The head of a serving robot stands on a column that also brings its leads up from the body. This part is that column, between two 5 mm steel plates.

- The plates' facing sides are 231 mm apart. Each has a 30 mm hole on the column's axis for the leads, which must not meet an edge inside.
- The column passes through a 44 mm hole in the head's chin and must not touch it.
- The head's centre is 380 mm above the lower plate. A person may push there with up to 110 N from any side; beyond that the robot itself rolls away or tips.
- It is visible between body and head.
- Yearly need: 100.

The leads and the chin settle the diameter, not the load. The bore must be wider than the plates' 30 mm holes and the outside smaller than 44 mm. A round steel tube of 38 mm with a 2 mm wall gives a 34 mm bore and 3 mm of air all round at the chin.

At the foot, 110 N × 380 mm = 41.8 N m. With a section modulus of 1,930 mm³ that is 22 MPa, so the 2 mm wall has plenty in hand and still welds well to 5 mm plate.

A round section resists a push alike from every side. The piece is sawn square to 231 mm from S235 tube, with no other work. It is welded between its plates and coated black with them, as it can be seen.

The part in CadQuery (millimetres):

```python
"""Neck tube."""

import cadquery as cq

TUBE = 25
FLAT_T = 5
SHOULDER_Z, SHOULDER_T = 820, 4
BEAM_Z = SHOULDER_Z + SHOULDER_T + TUBE / 2
NECK_D = 38
NECK_WALL = 2
NECK_TOP = 1090
NECK_FOOT_Z = BEAM_Z + TUBE / 2
NECK_L = NECK_TOP - NECK_FOOT_Z - 2 * FLAT_T

result = (
    cq.Workplane("XY")
    .circle(NECK_D / 2)
    .circle((NECK_D - 2 * NECK_WALL) / 2)
    .extrude(NECK_L)
)
```
